- **What it does:** a hand knob turns this shaft, and a rubber tyre at its other end pushes a smooth tube along by friction.
- **Datum:** z along the shaft, from the centre of the driven tube; the knob is at the positive end.
- **Tyre:** moulded on, 14.4 mm across, from z = -5.5 to 4. It must not slip on the shaft.
- **Bearing:** a brass gland, bore 8 mm, from z = 6 to 32. It takes the end thrust on its inner face, which is 13 mm across.
- **Knob:** starts at z = 32.85, bore 8 mm and 18 mm deep, with a 3 mm cross pin at z = 41.85. A wave washer between gland and knob pulls the shaft outward.
- **Room:** goes in through a 15 mm hole whose floor lies at z = -6.5.
- **Loads:** 170 N sideways at the tyre; 140 N of pull at 6.5 mm radius.
- **Number:** 6,000 a year, two per machine.

The side load and the pull act at right angles at z = 0, where the tyre meets the tube, 6 mm beyond the gland. Together they make 220 N, which bends the 8 mm shaft with 220 x 6 = 1,320 N mm, or 26 MPa. The torque is 140 x 0.0065 = 0.9 N m. C45 bar carries both easily, and one turning operation makes every diameter. Blackening gives some protection against rust.

- A collar, 11.5 mm across and 2 mm thick, sits between tyre and gland. It takes the wave washer's pull on the gland's inner face, and gives the rubber a shoulder to end against.
- Under the tyre the shaft is knurled, so the rubber is held by shape as well as by its bond.
- In the gland it measures 7.95 mm, for 0.05 mm of play.
- It reaches 16 mm into the knob, 2 mm short of the bore's end, and is cross-drilled 3 mm for the pin.
- The inner end stops at z = -6, clear of the hole's floor.

CAD program (CadQuery, mm):

```python
"""Feed spindle."""

import cadquery as cq

RUN = 0.05
CHAMFER = 0.5
THRUST_D = 11.5
THRUST_T = 2
ROLLER_W = 12
BOSS_TOP = 27
GLAND_COLLAR = 5
SPINDLE_D = 8
WAVE_GAP = 0.85
KNOB_Z = BOSS_TOP + GLAND_COLLAR + WAVE_GAP
KNOB_PIN = 9
PIN_D = 3

# knurled under the tyre
spindle = (
    cq.Workplane("XY", origin=(0, 0, -ROLLER_W / 2))
    .circle(SPINDLE_D / 2)
    .extrude(ROLLER_W - THRUST_T)
    .faces(">Z")
    .workplane()
    .circle(THRUST_D / 2)
    .extrude(THRUST_T)
    .faces(">Z")
    .workplane()
    .circle((SPINDLE_D - RUN) / 2)
    .extrude(KNOB_Z + 16 - ROLLER_W / 2)
    .faces("<Z or >Z")
    .edges()
    .chamfer(CHAMFER)
)

# A pin's hole along X
pin_hole = (
    cq.Workplane("YZ", origin=(0, 0, KNOB_Z + KNOB_PIN))
    .circle(PIN_D / 2)
    .extrude(SPINDLE_D, both=True)
)

result = spindle.cut(pin_hole)
```
